- Job: spread the load of a palletizing robot's welded steel pedestal into a concrete floor.
- Datum: centre of the pedestal. On top stand four square posts of 160 mm, centred at ±380 mm both ways. Wall panels, whose outer faces lie at 440 mm, join them.
- Eight gussets run outward from the posts, from 460 to 610 mm.
- Floor space: 1,400 mm square.
- Floor anchors are M24, at least 300 mm apart, each good for 15 kN of pull.
- Load: 28.7 kN of weight; in a brake stop, a tipping moment of about 50 kN·m and a twist of 12 kN·m.
- Indoors, with foam dust and splashes. People work beside it during service.
- 40 a year.

The gussets end at 610 mm, so the plate is 1,250 mm square, which leaves 15 mm for their end welds.

Weight alone resists 28.7 × 0.625 = 18 kN·m of tipping, and the anchors take the other 32. Eight holes of 26 mm lie at 560 and 280 mm from the centre lines, two along each side. If the plate tips about its edge, the farthest anchors pull with about 8 kN each.

That pull acts 120 mm outside the panel. Spread over 240 mm of 25 mm plate it gives 0.97 kN·m / 25,000 mm³ = 39 MPa.

S235 welds readily to the posts, and laser cutting makes outline and holes in one pass. A 520 mm square opening saves 52 kg and still leaves 40 mm inside the posts. The outer corners are rounded to 40 mm, and the cut edges are broken for hands.

The part in build123d (millimetres):

```python
"""Pedestal foot."""

from collections import namedtuple
from build123d import *

PITCH = {3: 0.5, 4: 0.7, 5: 0.8, 6: 1, 8: 1.25, 10: 1.5, 12: 1.75, 16: 2, 20: 2.5, 24: 3}
LEAD = 0.8  # lead-in chamfer of seats, spigots and shaft ends
EDGE_BREAK = 0.3  # on cut edges that a hand meets; it is drawn where a fitter dresses it
Holes = namedtuple("Holes", "kind d depth at")  # kind: drill, ream, tap, tap through or tap fine; each runs down -Z of its place
FOOT_W, FOOT_T, FOOT_HOLE, ANCHOR_AT, ANCHOR_D = 1250, 25, 520, (560, 280), 26


def turned(profile):
    """A solid of revolution about Z from its (radius, z) corners."""
    with BuildPart() as part:
        with BuildSketch(Plane.XZ):
            Polygon(*profile, align=None)
        revolve(axis=Axis.Z)
    return part.part


def hole_shape(kind, d, depth):
    """A tapped hole is plain at its major diameter; a blind one ends in its core hole and the drill's point."""
    line = [(0, 0.5), (d / 2, 0.5), (d / 2, -depth)]
    if kind == "tap":
        core, end = (d - PITCH[d]) / 2, depth + 3 * PITCH[d]
        return turned([*line, (core, -depth), (core, -end), (0, -end - 0.36 * core)])
    return turned([*line, (0, -depth - 0.3 * d * (kind == "drill blind"))])


def machine(*features):
    """Cuts holes and seats into the piece that is being built."""
    for f in features:
        if isinstance(f, Holes):
            tool = hole_shape(f.kind, f.d, f.depth)
        else:
            mouth = [(f.d / 2 + LEAD, 0.5), (f.d / 2 + LEAD, 0), (f.d / 2, -LEAD)] if f.fit else [(f.d / 2, 0.5)]
            tool = turned([(0, 0.5), *mouth, (f.d / 2, -f.depth), (0, -f.depth)])
        with Locations(*f.at):
            add(tool, mode=Mode.SUBTRACT)


def pedestal_foot_face():
    with BuildSketch() as face:
        RectangleRounded(FOOT_W, FOOT_W, 40)
        RectangleRounded(FOOT_HOLE, FOOT_HOLE, 60, mode=Mode.SUBTRACT)
        with PolarLocations(0, 4):
            with Locations(ANCHOR_AT, (ANCHOR_AT[0], -ANCHOR_AT[1])):
                Circle(ANCHOR_D / 2, mode=Mode.SUBTRACT)
    return face.sketch


shape = pedestal_foot_face()
thickness = FOOT_T
holes = ()
dressed = False

with BuildPart() as part:
    extrude(shape, amount=thickness)
    if dressed:
        chamfer(part.faces().filter_by(Plane.XY).edges(), EDGE_BREAK)
    machine(*holes)

result = part.part
```
